An inside door handle pulls on its latch through a 3.5 mm steel rod with a bent end. This piece joins the rod to a 1.9 mm steel lever with a 6 mm hole: the bent end passes through the hole's axis, and the rod itself then lies along the lever's face. It has to be fitted to the lever by hand at the latch factory and to the rod on the car line, both without tools, and must turn in the hole as the lever swings 31°. The rod can pull with 150 N. It mustn't rattle or work loose; 300,000 a year.

Two snap joints without tools call for a springy, slippery plastic, so the clip is one acetal moulding.

A stem of 5.9 mm goes into the lever's hole, under a head 8.6 mm across. It is split by a 1.2 mm slit and has barbs 6.7 mm across that spring out behind the sheet with 0.05 mm to spare. The rod's bent end then fills the stem's 3.6 mm bore, so the halves can't close again: the rod locks the clip. The bore is countersunk to 5.5 mm to clear the rod's bend.

Beside the head a hook, 4 mm long with a 1.5 mm wall, snaps over the rod lying along the lever. Its mouth is about 3.1 mm wide, 0.88 of the rod, which holds it but yields to a thumb.

The slit runs along the rod, in the line of the pull, so only 2.3 mm of the rod's 3.5 mm width bears on the bore. At 150 N that makes about 34 MPa over the lever's thickness, roughly half of acetal's yield stress of 65 MPa. The mould parts through the stem, and a side pin forms the bore.

CAD program (FreeCAD, mm):

```python
"""Purple clip."""

import math

import FreeCAD as App
import Part
from FreeCAD import Vector

gauge = 1.9
clip_d = 6

clip_head = 1.4
clip_slit = 1.2
clip_sink = 1
barb = 0.35
hook_z = 4.5
purple_rod = 3.5
rod = purple_rod
stem_l = 3.3
hook_wall = 1.5
hook_l = 4
mouth = -1
draft = 0.7

r, back, hook_r, middle, lips = clip_d / 2, -gauge - 0.05, rod / 2 + hook_wall, clip_head + rod / 2, 0.41 * rod
foot_r, top_r = 0.4, hook_r - 0.3
slope = hook_l * math.tan(math.radians(draft))


def hook_outline(inset, z):
    corners = [
        (hook_r - foot_r, foot_r, foot_r, 270),
        (hook_r - top_r, middle + hook_r - top_r, top_r, 0),
        (-hook_r + top_r, middle + hook_r - top_r, top_r, 90),
        (-hook_r + foot_r, foot_r, foot_r, 180),
    ]
    arcs = [
        Part.makeCircle(radius - inset, Vector(x, y, z), Vector(0, 0, 1), start, start + 90)
        for x, y, radius, start in corners
    ]
    edges = []
    for arc, following in zip(arcs, arcs[1:] + arcs[:1]):
        a = arc.valueAt(arc.LastParameter)
        b = following.valueAt(following.FirstParameter)
        edges += [arc, Part.makeLine(a, b)]
    return Part.Wire(edges)


def mouth_outline(widening, z):
    # widening is measured square to the slanted sides
    dy = widening * math.hypot(2 * rod * mouth, 0.6 * lips) / abs(2 * rod * mouth)
    points = [(0, -lips - dy), (0, lips + dy), (2 * rod * mouth, 1.6 * lips + dy), (2 * rod * mouth, -1.6 * lips - dy)]
    return Part.makePolygon([Vector(x, middle + y, z) for x, y in points + points[:1]])


# the hook narrows upwards, its bore and mouth widen
hook = Part.makeLoft([hook_outline(0, hook_z), hook_outline(slope, hook_z + hook_l)], True, True)
bore = Part.makeCone(rod / 2, rod / 2 + slope, hook_l, Vector(0, middle, hook_z))
bore = bore.rotated(Vector(0, middle, hook_z), Vector(0, 0, 1), 180)  # seam towards the mouth
opening = Part.makeLoft([mouth_outline(0, hook_z), mouth_outline(slope, hook_z + hook_l)], True, True)
hook = hook.cut(bore).cut(opening)

# radius and height, drawn in the plane of the slit
profile = [(0, clip_head), (r + 1.3, clip_head), (r + 1.3, 0), (r - 0.05, 0), (r - 0.05, back),
           (r + barb, back), (r + barb, back - stem_l / 3), (r - 0.4, back - stem_l), (0, back - stem_l)]
wire = Part.makePolygon([Vector(0, y, -x) for x, y in profile + profile[:1]])
clip = Part.Face(wire).revolve(Vector(0, 0, 0), Vector(0, 1, 0), 360)

bar = Part.makeBox(2 * hook_r, clip_head, hook_z, Vector(-hook_r, 0, 0))
bar = bar.makeFillet(0.4, [e for e in bar.Edges if e.BoundBox.ZLength > hook_z / 2])
clip = clip.fuse(bar)

# countersunk for the rod's bend
top, down = Vector(0, clip_head, 0), Vector(0, -1, 0)
sink_r = rod / 2 + clip_sink
clip = clip.cut(Part.makeCylinder((rod + 0.1) / 2, 10, top, down))
clip = clip.cut(Part.makeCone(sink_r, 0, sink_r, top, down))

# so that both halves spring from the hook
clip = clip.cut(Part.makeBox(clip_slit, 20, 2 * hook_z, Vector(-clip_slit / 2, -10, -hook_z)))
clip = clip.fuse(hook).removeSplitter()

result = clip
Part.show(result)
```
